This part hangs a humanoid's right upper arm on its shoulder. Datum: the shoulder's roll axis, abreast of the arm's yaw axis.

The roll output faces forward, 19 mm ahead. The yaw output faces up, 18 outward and 67 below. Each has a 40 spigot standing 2.47 above a bearing's inner ring that must be clamped, inside a 47 opening, with six M4 threads and two 4 mm dowels on a 30 circle. A 2.7 cable runs from bore to bore.

The roll drive hangs on a plate that doesn't turn with this part. Ahead of the roll face that plate reaches 5, and screw heads reach 8, out to radius 31. Behind it the drive's cover fills radius 38 about the roll axis.

The arm turns 150 degrees each way beneath. Above the yaw face its top wall reaches 5, and screw heads reach 8, out to radius 31. Its stop lug (radius 31.5 to 38, 7.5 high) spans 15 degrees outward from straight back; travel must end at 152.5 both ways.

A rear cover needs an M3 thread 23 behind, 18 outward, 53 below. The front cover leaves 40 ahead.

Either drive gives 50 N m, and as much comes across from shoulder pitch. 300 yearly.

Two outputs at right angles ask for an angle: an upright plate ahead of the roll output and a foot over the yaw output, both 10 thick. I mill it in one piece from 7075 and anodise it.

From each plate a 44 hub reaches to its output. A recess 2.5 deep takes the spigot, so the rim nips the bearing's ring by 0.03. The foot's underside lies 9 above the yaw face, 1 clear of the screw heads.

The cable needs a way down, so a slot 12 wide runs from the roll bore to just above the foot. That makes the weakest section: about 21 mm of plate remains there, and 50 N m from shoulder pitch bends it with 50,000 / 350 = 143 MPa. 7075 bears that well.

Under the foot, a lug 40 degrees wide meets the arm's at 152.5 degrees both ways. They overlap by 2 mm. The foot's edge trims one flank to 5.3 long, and there 50 N m presses with 1460 / 10.6 = 138 MPa.

CAD program (OpenSCAD, mm):

```openscad
// Right shoulder roll bracket.

$fn = 96;
eps = 0.01;

SHOULDER_YAW_AT = [0, 18, -70];
SHOULDER_YAW_TRAVEL = [-150, 150];
SLIP = 0.04;
OUTPUT_ANGLES = [30, 90, 150, 210, 270, 330];
DOWEL_ANGLES = [60, 300];  // two dowels of the screws' size clock each link on its output, and take the torque if the screws' grip slips
DOWEL_SLIP = 0.03;  // they are pressed into the output; the link's holes are reamed so much over, so that any link goes on any module
HUB_RECESS = 2.5;

// Small module
bore = 40;  // crossed roller bearing
output_circle = 30;
output_screw = 4;
screw_clear = 4.5;
screw_head = 7;
hub = 44;  // of the link that it drives
hub_floor = 4;

OVERTRAVEL = 2.5;
LUG_CLEAR = 0.5;
ARM_LUG = [31.5, 38];
ARM_LUG_ARC = 15;

// Upper arm
top_wall = 8;
bulkhead = 5;

// Shoulder yoke
face = 19;  // x of the roll module's output face
arm = [28, 38];  // x of the roll bracket's two faces
yaw = SHOULDER_YAW_AT + [0, 0, top_wall - bulkhead];  // the face that turns with the yaw module's output, from the roll axis
half = 17;  // half width of the foot at the arm
under = 9;  // underside and top of the foot above the yaw face
top = 19;
CABLE_HOLE = 20;
CABLE_SLOT = 12;

side = yaw[1];
cap_post = yaw + [-hub / 2 - 1, 0, (under + top) / 2];
slot_end = [side, yaw[2] + top + CABLE_SLOT / 2 + 0.5];

module roll_output() {
    translate([face, 0, 0]) rotate([0, 90, 0]) children();
}

module yaw_output() {
    translate(yaw) children();
}

module at_output(angles) {
    for (a = angles) rotate([0, 0, a]) translate([output_circle / 2, 0, 0]) children();
}

// A cylinder between two heights.
module rod(d, z0, z1) {
    translate([0, 0, z0]) cylinder(d = d, h = z1 - z0);
}

// The part of a ring about Z that lies between two angles.
module sector(radii, angles, z0, z1) {
    rotate([0, 0, angles[0]])
        rotate_extrude(angle = angles[1] - angles[0])
            translate([radii[0], z0]) square([radii[1] - radii[0], z1 - z0]);
}

// What a link needs to sit on a module's output; sunk: the depth of counterbores above its floor.
module hub_bores(floor, sunk = 0) {
    rod(bore + SLIP, -HUB_RECESS - eps, 0);
    rod(CABLE_HOLE, -eps, floor + sunk + eps);
    at_output(DOWEL_ANGLES) rod(output_screw + DOWEL_SLIP, -eps, hub_floor + 1);
    at_output(OUTPUT_ANGLES) {
        rod(screw_clear, -eps, floor + eps);
        if (sunk > 0) rod(screw_head + 1, floor, floor + sunk + eps);
    }
}

// Front view of the arm, with the slot that the cable runs in.
module arm_outline() {
    difference() {
        union() {
            hull() {
                circle(r = hub / 2 + 3);
                polygon([[0, 0], [side - half, yaw[2] + top], [side + half, yaw[2] + top]]);
            }
            translate([side - half, yaw[2] + under]) square([2 * half, top - under + eps]);
        }
        hull() {
            circle(d = CABLE_SLOT);
            translate(slot_end) circle(d = CABLE_SLOT);
        }
    }
}

// Top view of the foot, from the yaw axis.
module foot_outline() {
    corner = 14;
    wide = hub / 2 + 2;
    hull() {
        polygon([[arm[0], -half], [arm[0], half], [10, wide], [10, -wide]]);
        for (s = [-1, 1])
            translate([cap_post[0] + corner, s * (wide - corner)]) circle(r = corner);
    }
    translate([arm[0] - eps, -half]) square([arm[1] - arm[0], 2 * half]);
}

module stop_lug() {
    spare = (360 - SHOULDER_YAW_TRAVEL[1] + SHOULDER_YAW_TRAVEL[0]) / 2 - OVERTRAVEL;
    intersection() {
        sector(ARM_LUG, [-spare, spare - ARM_LUG_ARC], bulkhead + LUG_CLEAR, under + eps);
        translate([0, -half, 0]) cube([60, 2 * half, under + 1]);
    }
}

// An angle from the roll module's output down to the yaw module's; the cable runs in its slot.
module roll_bracket() {
    difference() {
        union() {
            translate([arm[0], 0, 0]) rotate([90, 0, 90])
                linear_extrude(height = arm[1] - arm[0]) arm_outline();
            roll_output() rod(hub, -HUB_RECESS, arm[0] - face);
            yaw_output() {
                translate([0, 0, under]) linear_extrude(height = top - under) foot_outline();
                rod(hub, -HUB_RECESS, under + eps);
                stop_lug();
            }
        }
        roll_output() hub_bores(hub_floor, sunk = arm[1] - face - hub_floor);
        yaw_output() hub_bores(top);
        translate(cap_post) rotate([0, 90, 0]) rod(3, -eps, 9);
    }
}

mirror([0, 1, 0]) roll_bracket();
```
